Two upright motors pass through a horizontal sheet that parts a wet, draining chassis from the space above. This part closes the gaps round both motors of an axle.

Datum: the sheet's top face, midway between the motors.
- Motor bodies: 60 mm square with 4 mm corner radii, centred at x = ±44.
- Holes in the sheet: 64 mm square, on the same centres.
- Screw heads 10.5 mm across stand on the sheet at x = ±105, y = ±25, and must stay free.
- The sheet comes down over the mounted motors with this part already on it.
- Splash and dust from below, -20 to 60 °C, warm motors. It carries no load.
- Needed: 300 a year.

The gap is only 2 mm wide, but the motors' places vary and the part must slide down over them. A soft sheet does this better than a moulded lip, and needs no mould. I take closed-cell EPDM sponge, 5 mm thick, because it doesn't soak up water.

The two openings are 57 mm square with 2.5 mm corner radii, on the motors' centres. At the motors' own 60 mm the sponge only touches them and isn't squeezed: a motor 0.5 mm off its place leaves a 0.5 mm gap along one side, which lets splash and dust through. At 57 mm the sponge is squeezed by 1.5 mm on each side of a motor, and a motor 0.5 mm off its place still squeezes it by 1 mm on the slacker side. Round each motor it reaches 8 mm out. Of that, 6 mm lies on the sheet, enough for a glued joint. One piece serves both motors, with a 31 mm web between the openings. The outline is 164 x 76 mm, and its ends stay more than 17 mm from the screw heads.

The shape is flat with rounded corners, so a steel-rule die cuts it in one stroke.

CAD program (CadQuery, mm):

```python
"""Motor collar. Closed-cell sponge round the two motors of an axle, where they pass the sheet above the chassis"""

import cadquery as cq

SHEET = 3
TUB_HALF = 122
MAT_T = 5
COLLAR_LAP = 8
SQUEEZE = 1.5  # of the sponge, on each side of a motor
GEARBOX = 60
GEAR_DEEP = 105
GEAR_FACE = TUB_HALF - SHEET
MOTOR_X = GEAR_FACE - GEAR_DEEP + GEARBOX / 2


def oblong(w, h, radius):
    return (
        cq.Workplane("XY")
        .box(w, h, MAT_T, centered=(True, True, False))
        .edges("|Z")
        .fillet(radius)
    )


opening = GEARBOX - 2 * SQUEEZE
radius = 4 - SQUEEZE  # the motors' corners have 4

collar = oblong(2 * (MOTOR_X + COLLAR_LAP) + GEARBOX, GEARBOX + 2 * COLLAR_LAP, 6)
for s in (1, -1):
    collar = collar.cut(oblong(opening, opening, radius).translate((s * MOTOR_X, 0, 0)))

result = collar
```
